A toy rover's scoop has two arms that straddle a motor cube. The motor drives one arm. The other needs a free pivot on the opposite face, in line with the motor's axis, and this part is that pivot.

Datum: the cube's face, at the centre of its socket.

- Socket: a cross of 9.2 mm span and 2.1 mm arms, 3 mm deep, narrowing to 8.8 mm span from 1.9 mm down.
- Arm: polycarbonate, its outer face 3.0 mm from the cube, with a 13.7 mm round hole. The arm's end is a disc of 23 mm.
- Motion: 121° back and forth at up to 180°/s, with little friction, since the motor has little torque to spare.
- Load: 0.3 N from scoop and cargo, plus knocks.
- The arm must not slip off. A child fits the pivot from outside, through the arm's hole, and removes it by hand.
- 20,000 a year.

Friction decides the material: acetal runs dry on polycarbonate and also makes good springs. It is injection moulded, parted under the head.

The journal is 13.4 mm across, 0.3 mm less than the arm's hole. It is that wide because the peg's well, 11.2 mm, has to fit inside its end. The journal is 3.3 mm long and bears on the cube, so the head stays 0.3 mm clear of the arm and cannot clamp it. Even at this radius the friction is small: 0.3 N x 0.3 x 6.7 mm is 0.6 mN·m.

The head is 22 mm wide and 1.2 mm thick. It overlaps the hole by about 4 mm all round, so the arm cannot slip off, and its rounded edge is easy on the fingers.

The peg is four fingers round a hollow centre, rooted 1.5 mm deep in the journal. The socket bends each by 0.1 mm, which holds the pivot without a tool; pulling it out by its thin head is to be tested. A recess in the head keeps the plastic from becoming too thick.

Loose, the pivot is only 22 mm wide and 7.3 mm long, and a small child can choke on it. The kit must carry the warning that it is not for children under three.

The part in FreeCAD (millimetres):

```python
"""Idle pivot."""

import FreeCAD as App
import Part
from FreeCAD import Vector
from math import radians, tan

DRAFT = 0.6  # degrees, on the peg, its well and the head's recess; the journal has none
SLIP = 0.1  # clearance of the peg's flanks in the socket
PLAY = 0.2  # clearance of the peg's span in the socket's mouth
RUN = 0.3  # running clearance between the arm and the head
LEAD = 0.3  # lead-in chamfers
EDGE = 38
WALL = 1.5
HALF = EDGE / 2
CROSS, CROSS_W = 9.2, 2.1
PEG_L = 2.8
GRIP_AT = 1.9
PEG_BORE = 4
WELL_D = 11.2
WELL = 1.5
SCOOP_W = 44
CAP_D = 22
CAP_T = 1.2
SCOOP_R = 0.4
JOURNAL_D = 13.4
SLOPE = tan(radians(DRAFT))
OVER = App.Rotation(Vector(0, 1, 0), 180)


def cross(span, width, z):
    s, w = span / 2, width / 2
    points = [
        (s, -w), (s, w), (w, w), (w, s), (-w, s), (-w, w),
        (-s, w), (-s, -w), (-w, -w), (-w, -s), (w, -s), (w, -w),
    ]
    return Part.makePolygon([Vector(x, y, z) for x, y in points + points[:1]])


def cross_peg(length, span, width, lead=LEAD):
    """A cross that stands on z = 0, with a lead-in at its tip."""
    sections = ((0, 0), (length - lead, (length - lead) * SLOPE), (length, lead))
    return Part.makeLoft([cross(span - 2 * less, width - 2 * less, z) for z, less in sections], True, True)


def peg_well():
    """The room round the fingers of a peg, under z = 0."""
    return Part.makeCone(WELL_D / 2 - WELL * SLOPE, WELL_D / 2, WELL, Vector(0, 0, -WELL))


def sprung_peg():
    """A cross with a hollow centre: four fingers that rise from the floor of their well to PEG_L above z = 0."""
    taper = 2 * (WELL + GRIP_AT) * SLOPE
    peg = cross_peg(WELL + PEG_L, CROSS - PLAY + taper, CROSS_W - SLIP + taper)
    bore = Part.makeCone(PEG_BORE / 2, PEG_BORE / 2 + (WELL + PEG_L) * SLOPE, WELL + PEG_L)
    return peg.cut(bore).translated(Vector(0, 0, -WELL))


def cap():
    head = Part.makeCylinder(CAP_D / 2, CAP_T)
    rim = [e for e in head.Edges if e.CenterOfMass.z > CAP_T - 0.01]
    return head.makeFillet(SCOOP_R + LEAD, rim)


def make_idle_pivot():
    """The scoop's free arm turns on its journal. z = 0 is the head's underside and +z points away from the cube, whose face is at z = -3.3."""
    length = SCOOP_W / 2 - HALF + RUN
    journal = Part.makeCylinder(JOURNAL_D / 2, length, Vector(0, 0, -length))
    end = [e for e in journal.Edges if e.CenterOfMass.z < -length + 0.01]
    pivot = cap().fuse(journal.makeChamfer(LEAD, end))

    seat = App.Placement(Vector(0, 0, -length), OVER).toMatrix()
    pivot = pivot.cut(peg_well().transformed(seat))
    pivot = pivot.fuse(sprung_peg().transformed(seat))

    depth = CAP_T + length - WELL - WALL
    radius = JOURNAL_D / 2 - WALL
    recess = Part.makeCone(radius - depth * SLOPE, radius, depth, Vector(0, 0, CAP_T - depth))
    return pivot.cut(recess).removeSplitter()


result = make_idle_pivot()
Part.show(result)
```
